The fixed foot of a 125 kg robot arm carries its turning joint and takes in its cables. Datum: centre of the underside, X forward, Z up; mm.

- Below: steel plate with M20 threads at (±255, ±205) and (±150, ±280); 12 mm dowels at (205, 228) and (−205, −228).
- At Z 185: the joint's fixed flange, 310 across, twelve M16 threads on a 244 circle from 15°, 10 mm pin at (122, 0). A turning case covers it, 360 across from Z 197 and 440 from Z 228.
- Peak loads there: 18 kN m tilting, 7.5 kN m about Z.
- Cable pipe, 98 across, reaching 25 below that flange.
- Rear, X −302: connector plate 318 × 140, centred at Z 108, M5 at (±149, ±61) and (0, ±61); fittings reach 160 inside.
- Stop post at X −258: foot 45 across, 50 deep from Z 216; replaceable.
- Lifting brackets: M16 at X ±218 and ±262, Y ±278, Z 60.
- Indoors, oil mist; 400 a year.

The turning case hides the flange from above, so the twelve M16 screws must come from below. That makes the base a hollow cone with an open underside, which one core can form. Cast iron in sand suits the shape at 400 a year.

Tilting loads the worst screw with 2 × 18 kN m / (12 × 0.122 m) = 25 kN, well within an M16's preload. The floor under the flange has to carry this to the wall. It is 25 mm thick, 37 mm under the screws' heads, and seven 14 mm ribs tie it to a cone wall of about 14 mm. There is no rib at the rear, where the connector box opens into the cone.

The foot is 580 × 620 × 36 mm and holds all eight M20 screws outside the cone. The stop post stands in a solid block on the box. A 12 mm hole under its seat lets a bent post be driven out.

The model, in CadQuery:

```python
"""Base."""

import math
import cadquery as cq

PITCH = {5: 0.8, 16: 2}
LEAD_IN = 0.6
WIDE_PLAY = 0.12
DOWEL = {10: 30, 12: 40}  # ISO 8734: length; half of it is pressed into one side of a joint, and both holes are blind


def level(z):
    return cq.Workplane("XY", origin=(0, 0, z))


def underside(z):
    """A workplane that looks down; its y is the piece's -Y."""
    return cq.Workplane(cq.Plane((0, 0, z), (1, 0, 0), (0, 0, -1)))


def polar(r, degrees):
    return r * math.cos(math.radians(degrees)), r * math.sin(math.radians(degrees))


def circle(r, count, start=0):
    return [polar(r, start + 360 * k / count) for k in range(count)]


def corners(x, y):
    return [(x, y), (-x, y), (-x, -y), (x, -y)]


FOOT_BOLTS = corners(255, 205) + corners(150, 280)
FOOT_DOWELS = corners(205, 228)
FORK_Y, FORK_X, FORK_PITCH, FORK_PAD_H = 278, 240, 44, 60
SWIVEL_OUT_D = 310
WELL_BOLT_R = 122
FOOT_X, FOOT_Y, FOOT_H = 580, 620, 36
WELL_Z, WELL_PILOT = 185, 6  # the seat of the joint's fixed flange
BASE_SKIN = [(0, 30), (288, 30), (287, 39), (270, 46, 22), (246, 204, 20), (226, 222, 8), (192, 222, 4), (188, WELL_Z + WELL_PILOT, 4), (0, WELL_Z + WELL_PILOT)]
BASE_ROOM = [(0, 0), (262, 0), (233, 196, 12), (221, 207, 5), (207, 207, 5), (203, 163, 18), (146, 160, 8), (141, 146, 4), (103, 146, 4), (98, 160, 8), (0, 160)]
BASE_RIB, BASE_RIB_T, BASE_RIBS = [(136, 147), (250, 70), (262, 70), (238, 200), (222, 213), (200, 213), (196, 170), (136, 170)], 14, range(-135, 136, 45)  # tie the well to the wall
BOX_X, BOX_W, BOX_TOP, BOX_MID = -302, 330, 184, 108
WINDOW_W, WINDOW_H = 280, 104
PANEL_SCREWS = corners(149, 61) + [(0, 61), (0, -61)]
PIPE_SEAT = 98
WELL_GRIP = 37
BOX_ROOF = BOX_TOP - BOX_MID - WINDOW_H / 2
MARK_ANGLE = -93
PAD_D = 56
POST_R = 258
POST_Z = 216
POST_DEPTH = 50
POST_SPOT = 3
FRONT_PAD_X, FRONT_PAD_TOP = 256, 196  # the swelling on the base's front


def outline(points):
    """A sketch through corners (x, y) or (x, y, radius)."""
    sketch = cq.Sketch().polygon([p[:2] for p in points + points[:1]])
    for x, y, r in (p for p in points if len(p) > 2):
        sketch = sketch.reset().vertices(cq.selectors.NearestToPointSelector((x, y, 0))).fillet(r)
    return sketch.reset()


def spun(points):
    """A solid of revolution about Z, from (radius, z) corners."""
    return cq.Workplane("XZ").placeSketch(outline(points)).revolve(360, (0, 0, 0), (0, 1, 0))


def oblong(w, h, r):
    return cq.Sketch().rect(w, h).vertices().fillet(r).reset()


def seat(d, depth):
    """What a bored seat with a lead-in takes out of the metal below z = 0."""
    r = d / 2
    return spun([(0, -depth), (r, -depth), (r, -LEAD_IN), (r + LEAD_IN, 0), (0, 0)])


def tapped(d, depth):
    """The sizes of a blind tapped hole for cboreHole: the core runs on below the thread."""
    return d - PITCH[d], d, depth, depth + 2.5 * PITCH[d]


# skin
base = level(0).placeSketch(oblong(FOOT_X, FOOT_Y, 24)).extrude(FOOT_H, taper=2).faces(">Z").edges().fillet(4)
base = base.union(spun(BASE_SKIN))

# connector box
box = outline([(-BOX_W / 2 - 5, 0), (BOX_W / 2 + 5, 0), (BOX_W / 2, BOX_TOP, 12), (-BOX_W / 2, BOX_TOP, 12)])
base = base.union(cq.Workplane("YZ", origin=(BOX_X, 0, 0)).placeSketch(box).extrude(140))

# pads for the lifting brackets
fork_pad = level(FOOT_H - 1).placeSketch(oblong(86, 50, 14)).extrude(FORK_PAD_H - FOOT_H + 1, taper=3)
for x, y in corners(FORK_X, FORK_Y):
    base = base.union(fork_pad.translate((x, y, 0)))

# the stop's boss
boss = (
    cq.Workplane("XY", origin=(-POST_R + 1, 0, BOX_TOP - 1))
    .placeSketch(oblong(88, 130, 20))
    .extrude(POST_Z + POST_SPOT - BOX_TOP + 1, taper=3)
    .faces(">Z").edges().fillet(4)
)
front_pad = (
    cq.Workplane("XY", origin=(FRONT_PAD_X - 12, 0, FOOT_H))
    .placeSketch(oblong(36, 60, 10))
    .extrude(FRONT_PAD_TOP - FOOT_H, taper=2)
    .faces(">Z").edges().fillet(6)
)
base = base.union(boss).union(front_pad)

# room
room = spun(BASE_ROOM)
rib = cq.Workplane("XZ").polyline(BASE_RIB).close().extrude(BASE_RIB_T / 2, both=True)
for turn in BASE_RIBS:
    room = room.cut(rib.rotate((0, 0, 0), (0, 0, 1), turn))
room = room.cut(
    cq.Workplane("XY", origin=(-POST_R + 22, 0, BOX_MID + WINDOW_H / 2)).placeSketch(oblong(110, 130, 20)).extrude(60)
)  # solid round the stop
room = room.union(
    cq.Workplane("YZ", origin=(BOX_X, 0, BOX_MID)).placeSketch(oblong(WINDOW_W, WINDOW_H, 10)).extrude(130)
)
base = base.cut(room)

# well
base = base.cut(seat(SWIVEL_OUT_D + WIDE_PLAY, WELL_PILOT).translate((0, 0, WELL_Z + WELL_PILOT)))
base = base.cut(seat(PIPE_SEAT, 25).translate((0, 0, WELL_Z)))
base = base.copyWorkplane(level(WELL_Z)).pushPoints([(WELL_BOLT_R, 0)]).hole(10, DOWEL[10] / 2 + 1)
base = (
    base.copyWorkplane(underside(WELL_Z - WELL_GRIP - 2))
    .pushPoints(circle(WELL_BOLT_R, 12, 15))
    .cboreHole(17.5, 26, 2, WELL_GRIP + 2)
)

# stop
base = base.copyWorkplane(level(POST_Z + POST_SPOT)).pushPoints([(-POST_R, 0)]).hole(PAD_D + 2, POST_SPOT)
base = base.cut(seat(45, POST_DEPTH).translate((-POST_R, 0, POST_Z)))
base = base.copyWorkplane(level(POST_Z - POST_DEPTH)).pushPoints([(-POST_R, 0)]).hole(12, 8)  # a bent post is driven out through the small hole

# foot
base = base.copyWorkplane(level(FOOT_H)).pushPoints(FOOT_BOLTS).cboreHole(22, 36, 2, FOOT_H)
base = base.copyWorkplane(underside(0)).pushPoints(FOOT_DOWELS[1::2]).hole(12, DOWEL[12] / 2 + 1)

# clamping holes, which then drain the well
base = base.copyWorkplane(level(WELL_Z + WELL_PILOT)).pushPoints(circle(174, 8, 22.5)).hole(7, 31)

# taps for the lifting brackets and the panel
base = (
    base.copyWorkplane(level(FORK_PAD_H))
    .pushPoints(corners(FORK_X - FORK_PITCH / 2, FORK_Y) + corners(FORK_X + FORK_PITCH / 2, FORK_Y))
    .cboreHole(*tapped(16, 30))
)
base = (
    base.copyWorkplane(cq.Workplane(cq.Plane((BOX_X, 0, BOX_MID), (0, -1, 0), (-1, 0, 0))))
    .pushPoints(PANEL_SCREWS)
    .cboreHole(*tapped(5, 10))
)

# the frame's earth stud
base = base.copyWorkplane(level(BOX_TOP)).pushPoints([(-272, 100)]).hole(6, BOX_ROOF)

# zero mark: a drilled dot under the notch of a pointer that turns with the joint's case
mark = cq.Plane(origin=(*polar(232, MARK_ANGLE), 217), normal=(*polar(9, MARK_ANGLE), 10))
base = base.copyWorkplane(cq.Workplane(mark)).pushPoints([(0, 0)]).hole(3, 3)

result = base
```
